An 860 g battery, 76 mm wide (x), 148 long (y) and 42 high with square top edges, lies centred on a steel deck in a mobile robot and has to stay there through knocks and when the frame is turned upside down for service, which hangs 8.4 N on its holder. Measured from the battery's centre on the deck, there are M3 threads at x ±53, y ±11, frame feet begin at x ±80, and separate stops already hold the battery's ends; a foam pad, 2.8 mm thick when free, goes on top of the battery. The holder is used indoors, and 1,500 a year are wanted.

A hat-shaped strap over the middle holds the battery down and sideways with one piece, since the ends are already held. I cut it from 2 mm galvanised steel and bend it four times, the feet first and then the legs. The load of 8.4 N is small for this section.

- Inside, it is 77 mm wide, which leaves 0.5 mm each side of the battery.
- It is 44 mm high inside, so the 2.8 mm pad is squeezed to 2 mm and takes up differences in battery height.
- The bends have a 2 mm inside radius. The 2 mm pad keeps the battery's square edges just below that curve.
- At 40 mm wide it has room for two screws in each foot, 22 mm apart.
- The feet end at x ±61.5, well short of the frame's feet.

The part in CadQuery (millimetres):

```python
"""Battery strap."""

import math
import cadquery as cq

CLEAR = {2.9: 3.4, 3: 3.4, 3.5: 4, 4: 4.5, 6: 6.6}
SHEET = 2
BATTERY, BATTERY_PLAY, PAD_T = (76, 148, 42), 0.5, 2
STRAP_W, STRAP_SCREWS = 40, [(x, y) for x in (-53, 53) for y in (-11, 11)]

top, inner = BATTERY[2] + PAD_T, BATTERY[0] / 2 + BATTERY_PLAY
half = [(inner, top), (inner, 0), (inner + 23, 0), (inner + 23, SHEET), (inner + SHEET, SHEET), (inner + SHEET, top + SHEET)]
strap = (
    cq.Workplane("XZ")
    .polyline(half + [(-x, z) for x, z in half[::-1]])
    .close()
    .extrude(STRAP_W / 2, both=True)
)
for corner, radius in ((half[0], SHEET), (half[4], SHEET), (half[1], 2 * SHEET), (half[5], 2 * SHEET)):
    strap = (
        strap.edges("|Y")
        .filter(lambda e: math.dist((abs(e.Center().x), e.Center().z), corner) < 0.01)
        .fillet(radius)
    )

screw_holes = (
    cq.Workplane("XY")
    .pushPoints(STRAP_SCREWS)
    .circle(CLEAR[3] / 2)
    .extrude(5, both=True)
)

result = strap.cut(screw_holes)
```
